What it does: one of three gears rolling between a sun and a fixed ring.
- Sun: 18 teeth; ring: 72 internal teeth; module 0.9, 20°, spur. The gear's axis is 20.25 mm from theirs.
- 0.03 mm of backlash in each mesh.
- It runs on fifteen loose needles, 2 x 19.8, round an 8.02 mm pin, with 0.01 mm of play.
- Hard washers face its ends, 20.3 mm apart.
- The carrier clears a radius of 14 mm round the pin.
- Each mesh carries 778 N rated, 1,556 N peak. Both flanks of every tooth work.
- 1,600 rpm on the pin, greased, 15,000 hours.
- Tooth flanks can't be ground in this shop.
- Quantity: 4,500 a year.

The centre distance fixes 27 teeth, with tips at 26.1 mm, 0.95 clear of the carrier. I turn the blank from 16MnCr5 bar, hob it, case harden it and tumble it until the flanks are polished, as they can't be ground. The case is 0.22 mm deep, under a quarter of the module, so the tooth tips keep a tough core.

The bore is itself the needles' outer race: 8.02 + 2 × 2 + 0.01 = 12.03 mm, ground true to the teeth. That saves a separate ring and leaves 5 mm of steel under the roots.

A width of 20 mm gives 0.3 of end play. Bending at peak is about 1,556 / (20 × 0.9 × 0.35) = 247 MPa. Each tooth is 0.015 mm thin, half of the backlash in its mesh. Tip corners have 0.5 mm chamfers.

CAD program (CadQuery, mm):

```python
"""Planet gear."""

import math
import cadquery as cq

EDGE = 0.3  # broken edges
LEAD = 0.5  # lead-in chamfers
PRESS = 0.02
CLOSE = 0.01  # play where it would move a gear off its centre
MODULE, PRESSURE_ANGLE = 0.9, 20
PLANET_TEETH = 27
THINNING = 0.015  # off each tooth
ROOT_R = 0.3
PLANET_D = MODULE * (PLANET_TEETH + 2)
PLANET_W = 20
PIN_HOLE_D = 8
PIN_D = PIN_HOLE_D + PRESS  # ground to raceway quality, which a stock dowel isn't
NEEDLE_D = 2
PLANET_BORE = PIN_D + 2 * NEEDLE_D + CLOSE


def polar(radius, degrees):
    return radius * math.cos(math.radians(degrees)), radius * math.sin(math.radians(degrees))


def tooth_flank(teeth, inner_d, outer_d, thinning, steps=6):
    """An involute flank from foot to tip: (radius, degrees from the tooth's middle)."""
    pitch_r, pressure = MODULE * teeth / 2, math.radians(PRESSURE_ANGLE)
    base_r = pitch_r * math.cos(pressure)
    at_base = (math.pi * MODULE / 2 - thinning) / (2 * pitch_r) + math.tan(pressure) - pressure
    first, last = (math.sqrt(max((d / 2 / base_r) ** 2 - 1, 0)) for d in (inner_d, outer_d))
    rolls = [first + (last - first) * k / steps for k in range(steps + 1)]
    return [(base_r * math.hypot(1, roll), math.degrees(at_base - roll + math.atan(roll))) for roll in rolls]


def gear_outline(teeth, root_d, outer_d, thinning, root_r):
    """A toothed disc with a tooth on +x, rounded where the flanks meet the circle root_d."""
    flank = tooth_flank(teeth, root_d, outer_d, thinning)
    (foot_r, foot), (_, tip), step = flank[0], flank[-1], 360 / teeth
    # the root rounding runs from round_r on the flank to round_angle further along the root circle
    centre_r = root_d / 2 + root_r
    round_r = math.sqrt(centre_r**2 - root_r**2)
    round_angle = math.degrees(math.asin(root_r / centre_r))

    outline = cq.Workplane("XY").moveTo(*polar(round_r, -foot))
    for k in range(teeth):
        mid = k * step
        outline = (
            outline.lineTo(*polar(foot_r, mid - foot))  # radial below the base circle
            .spline([polar(r, mid - angle) for r, angle in flank[1:]], includeCurrent=True)
            .threePointArc(polar(outer_d / 2, mid), polar(outer_d / 2, mid + tip))
            .spline([polar(r, mid + angle) for r, angle in flank[-2::-1]], includeCurrent=True)
            .lineTo(*polar(round_r, mid + foot))
            .tangentArcPoint(polar(root_d / 2, mid + foot + round_angle), relative=False)
            .tangentArcPoint(polar(root_d / 2, mid + step - foot - round_angle), relative=False)
            .tangentArcPoint(polar(round_r, mid + step - foot), relative=False)
        )
    return outline.close()


def spur_outline(teeth):
    return gear_outline(teeth, MODULE * (teeth - 2.5), MODULE * (teeth + 2), THINNING, ROOT_R)


blank = (
    cq.Workplane("XY")
    .circle(PLANET_D / 2)
    .circle(PLANET_BORE / 2)
    .extrude(PLANET_W)
    .edges(cq.selectors.RadiusNthSelector(0))
    .chamfer(EDGE)
    .edges(cq.selectors.RadiusNthSelector(-1))
    .chamfer(LEAD)
)
planet = blank.intersect(spur_outline(PLANET_TEETH).extrude(PLANET_W))

result = planet
```
